A 52 kg drone lands on two parallel skids. One piece should serve left and right; 400 a year.

Sizes in mm from the skid's middle:
- Two legs, at ±165, leaning 16° from upright. Each ends in a strap 36 long with a 25.1 bore. A 4 mm spring pin passes strap and skid, square to the leg.
- One level cross brace joins the skids 122 forward of the middle, with the same strap and an upright pin.
- The centre of mass is about 650 above ground. The drone must stand on a 20° slope, nose up or down.
- A hard landing puts 383 N on the skid under each leg, or 383 N once at its very end.
- Length limit 800. Stubble, gravel and wet; people lift the drone by the skids.

The straps ask for a 25 mm round, and stock tube gives it with the least mass. I saw 25 × 1.2 tube in 6061, drill it in a jig and black anodise it.

A 20° slope needs 650 × tan 20° = 237 from the middle to each end. At 735 long the skid gives 367, so tipping starts near 29°.

To fit both sides, it is drilled for the brace at both ends, and turning it end for end changes its hand. The spare hole is the weakest section. With 383 N at the skid's end, the moment there is 67 N·m on 401 mm³, or about 170 MPa. 6061-T6 yields at about 240.

The leg pins' holes are turned 16° from level and the brace's stand upright. The open ends are chamfered 0.3 on both edges, as hands meet them.

The model, in build123d:

```python
"""Skid. It is drilled for the brace at both ends, so that one skid serves both sides.

z runs along the tube from one end, so the skid's middle is at z = SKID_L / 2; on the drone y lies level and x points down.
"""

from build123d import *

EDGE_BREAK = 0.3  # on both edges of the open ends, which a hand meets
GEAR_D, GEAR_WALL = 25, 1.2
SKID_L = 735
LEG_X = 165
SPLAY = 16
BRACE_X = 122
TEE_PIN_D = 4
ON, UNDER = (Align.CENTER, Align.CENTER, Align.MIN), (Align.CENTER, Align.CENTER, Align.MAX)
CUT = Mode.SUBTRACT
LEFT = (0, 1, 0)


def facing(point, way):
    """A place at the point, with its z along the way."""
    return Location(Plane(origin=point, z_dir=way))


def bore(diameter, depth):
    Cylinder(diameter / 2, depth, align=UNDER, mode=CUT)


def ring(outside, inside, length):
    with BuildPart() as body:
        Cylinder(outside / 2, length, align=ON)
        Cylinder(inside / 2, length, align=ON, mode=CUT)
    return body.part


def gear_tube(length, cross_holes):
    """cross_holes: diameter, height, and turn from y about the tube."""
    with BuildPart() as tube:
        add(ring(GEAR_D, GEAR_D - 2 * GEAR_WALL, length))
        for diameter, z, turn in cross_holes:
            with Locations(Rot(0, 0, turn) * facing((0, GEAR_D / 2, z), LEFT)):
                bore(diameter, GEAR_D)
    return tube.part


SKID_HOLES = [(TEE_PIN_D, SKID_L / 2 + side * x, turn) for x, turn in ((LEG_X, SPLAY), (BRACE_X, 90)) for side in (-1, 1)]

with BuildPart() as skid:
    add(gear_tube(SKID_L, SKID_HOLES))
    chamfer(skid.faces().filter_by(Plane.XY).edges(), EDGE_BREAK)

result = skid.part
```
